An 11.5 kg battery in a steel case stands in a folded sheet cradle on a vehicle that rolls over joints and thresholds. Something has to lie between them so that the case neither rattles nor rubs.

The battery's underside is 290 x 110. The cradle is 291 x 111 between its walls, and its floor meets them in a 2 mm inside radius. Four M5 button heads stand on that floor, 240 x 60 apart about the middle; each is 9.5 across and 2.75 high. The case must not touch them. A clamp above presses the battery down lightly. 100 a year.

The screw heads set the thickness. They stand 2.75 high, so a 4 mm mat holds the case 1.25 above them, with some left for the rubber to give. The battery's 113 N spread over nearly the whole underside, only about 0.004 MPa, so the mat hardly sinks.

Plain rubber sheet, cut flat by laser, does this without any tool. The outline is 284 × 104 with 4 mm corners. That stops 3.5 short of each cradle wall and so clears the 2 mm bend radius; a mat that climbed it would tilt at the edges. Four 14 mm holes leave over 2 mm round each head, enough for a mat that is laid in by hand and glued down.

The model, in CadQuery:

```python
"""Battery mat."""

import cadquery as cq

BATTERY = (290, 110, 182)
MAT_T = 4

result = (
    cq.Workplane("XY")
    .rect(BATTERY[0] - 6, BATTERY[1] - 6)
    .extrude(MAT_T)
    .edges("|Z")
    .fillet(4)
    .faces(">Z")
    .workplane(origin=(0, 0, MAT_T))
    .rarray(240, 60, 2, 2)
    .hole(14)
)
```
